- The starboard half of a streamlined shell round a sonar that is towed through the water under a boat at 4 knots.
- Datum: the sonar's lower face, at the middle of its length.
- Sonar: an oval, 224 mm wide and 444 long. Its face must look out freely below.
- Upper support: a rounded plate, 150 x 354 mm and 20 thick, from 264 to 284 mm height, its centre 103 mm aft. It can take threads in its edge.
- Lower support: a 15 mm ASA rib between 69 and 84 mm height, cut to the shell's inside and bolted to the sonar's carrier.
- Load: 225 N sideways, outward from the sonar.
- The shell floods and must drain. It comes off for access to the sonar.
- 30 a year.

Splitting the shell on its vertical centre plane lets each half leave its mould sideways without undercuts, and lets it come off without touching the sonar. ASA sheet, formed about 200 mm deep, gives the double curvature from one modest tool. It also bonds to the ASA rib. With the end walls that are trimmed off, the formed surface is about 0.33 m² over a mould opening of 0.14 m², or 2.4 times as large, so the sheet must start about 12 mm thick to leave a wall of 5 mm on average. A 5 mm sheet would leave about 2 mm, less than the depth of the screws' countersinks.

The shell is 700 mm long, with a rounded nose and a narrower tail. Its lower edge ends 5 mm above the sonar's face and stands about 20 mm clear of the oval's sides and more at its ends, so the view is free and water can run in and out there. That edge is cut blunt, because the sloping wall would otherwise end in a feather.

The support plate closes the shell's top, and the wet seam between the halves, 0.18 mm wide, would alone hold back air of up to 2 x 0.072 / 0.00018 = 800 Pa. That is 80 mm of water, or some 3 litres of air under the plate. So this half has a 10 mm vent hole through the side of the neck, midway between the two screws and at 258 mm height, just under the plate. The hole holds back only about 4 x 0.072 / 0.010 = 29 Pa, or 3 mm of water.

At the top the shape becomes a parallel neck, 160 x 364 mm outside, that lies flat against the edge of the support plate. Two countersunk M5 screws hold it there, and the bonded rib takes the side load lower down.

The model, in CadQuery:

```python
"""Right fairing, in the boat's frame: x to port, y aft, z up. The brief's datum lies at (0, 1285, 201)."""

from math import cos, pi, radians, sin
import cadquery as cq

CLEARANCE = {3: 3.4, 4: 4.5, 5: 5.5, 6: 6.6, 8: 9, 10: 11, 12: 13.5}
LENGTH = 3300
GLUE = 0.15
SEAM = 0.09
YOKE_Z = 485
FAIRING = [(192, 95, 1080, 1250, 1490), (207, 142, 1015, 1240, 1560), (235, 184, 965, 1230, 1615), (277, 202, 940, 1225, 1640), (314, 180, 970, 1240, 1625), (335, 130, 1075, 1300, 1600),
           (358, 93, 1170, 1365, 1580), (400, 83, 1198, 1385, 1572), (450, 80, 1206, 1389, 1570), (510, 80, 1206, 1390, 1570)]
FAIRING_WALL, FAIRING_Z, FAIRING_EDGE = 5, 206, 14
FAIRING_VENT = (10, 459)  # diameter and height of the hole that lets air out from under the upper support


def sunk(at, along, size, depth):
    """Clearance hole with the countersink of ISO 10642."""
    r, mouth = CLEARANCE[size] / 2, round(2.24 * size, 2) / 2
    up = cq.Vector(0, 0, 1)
    plane = cq.Plane(origin=at, xDir=up, normal=up.cross(along))  # its y runs down the hole
    corners = [(0, -1), (mouth, -1), (mouth, 0), (r, mouth - r), (r, depth + size), (0, depth + size)]
    return cq.Workplane(plane).polyline(corners).close().revolve(360, (0, 0), (0, 1))


def inside(point, u, v, depth):
    """The point that lies depth under the surface point(u, v)."""
    along, round_ = point(u + 1e-4, v) - point(u - 1e-4, v), point(u, v + 1e-4) - point(u, v - 1e-4)
    return point(u, v) - along.normalized().cross(round_.normalized()).normalized() * depth


# Fair curves through the rows: height and half width, then nose, widest place and tail.
FAIRING_LINES = [
    cq.Edge.makeSpline([cq.Vector(*r[part]) for r in FAIRING], parameters=list(range(len(FAIRING))))
    for part in (slice(0, 2), slice(2, 5))
]


def fairing_point(angle, row):
    size, ends = (line.positionAt(row, mode="parameter") for line in FAIRING_LINES)
    nose, widest, tail = ends.toTuple()
    middle = (nose + tail) / 2
    return cq.Vector(size.y * sin(angle), middle - (tail - nose) / 2 * cos(angle) + (widest - middle) * sin(angle) ** 2, size.x)


def fairing_body(inset):
    """Between the last two rows the neck is parallel, so that it lies against the edge of the upper support, whose top is at YOKE_Z."""
    sections, last = [], 2 * len(FAIRING) - 4
    for k in range(last + 1):
        points = [inside(fairing_point, 2 * pi * (n - 8) / 32, k / 2, inset) for n in range(32)]
        if k in (0, last):
            z = FAIRING[-2][0] if k else points[0].z
            points = [cq.Vector(p.x, p.y, z) for p in points]
        sections.append(cq.Wire.assembleEdges([cq.Edge.makeSpline(points, periodic=True, parameters=list(range(33)))]))
    blend = [sections[-1].translate(cq.Vector(0, 0, rise)) for rise in (6, 12)]
    neck = cq.Solid.extrudeLinear(blend[-1], [], cq.Vector(0, 0, FAIRING[-1][0] - FAIRING[-2][0]))
    return cq.Solid.makeLoft(sections + blend).fuse(neck, glue=True).Solids()[0]


def fairing_screws():
    neck = len(FAIRING) - 2
    spots = [(fairing_point(radians(a), neck), inside(fairing_point, radians(a), neck, -1)) for a in (62, 118)]
    return [(cq.Vector(p.x, p.y, YOKE_Z - FAIRING_EDGE), cq.Vector(q.x - p.x, q.y - p.y, 0).normalized()) for p, q in spots]


def fairing_mouth():
    return cq.Workplane(obj=fairing_body(2)).section(FAIRING_Z).wires().toPending()


half = (
    cq.Workplane(obj=fairing_body(0))
    .intersect(
        cq.Workplane("XY")
        .box(300 - SEAM, LENGTH, YOKE_Z - GLUE - FAIRING_Z, centered=False)
        .translate((SEAM, 0, FAIRING_Z))
    )
    .cut(cq.Workplane(obj=fairing_body(FAIRING_WALL)))
    .cut(fairing_mouth().extrude(8, combine=False))  # blunts the edge round the sonar
)
for p, n in fairing_screws():
    half = half.cut(sunk(p, n * -1, 5, FAIRING_WALL))
half = half.cut(
    cq.Workplane("YZ", origin=(FAIRING[-2][1] + 1, FAIRING[-2][3], FAIRING_VENT[1]))  # at the neck's widest place
    .circle(FAIRING_VENT[0] / 2)
    .extrude(-(2 * FAIRING_WALL + 1))
)

result = half.mirror("YZ")
```
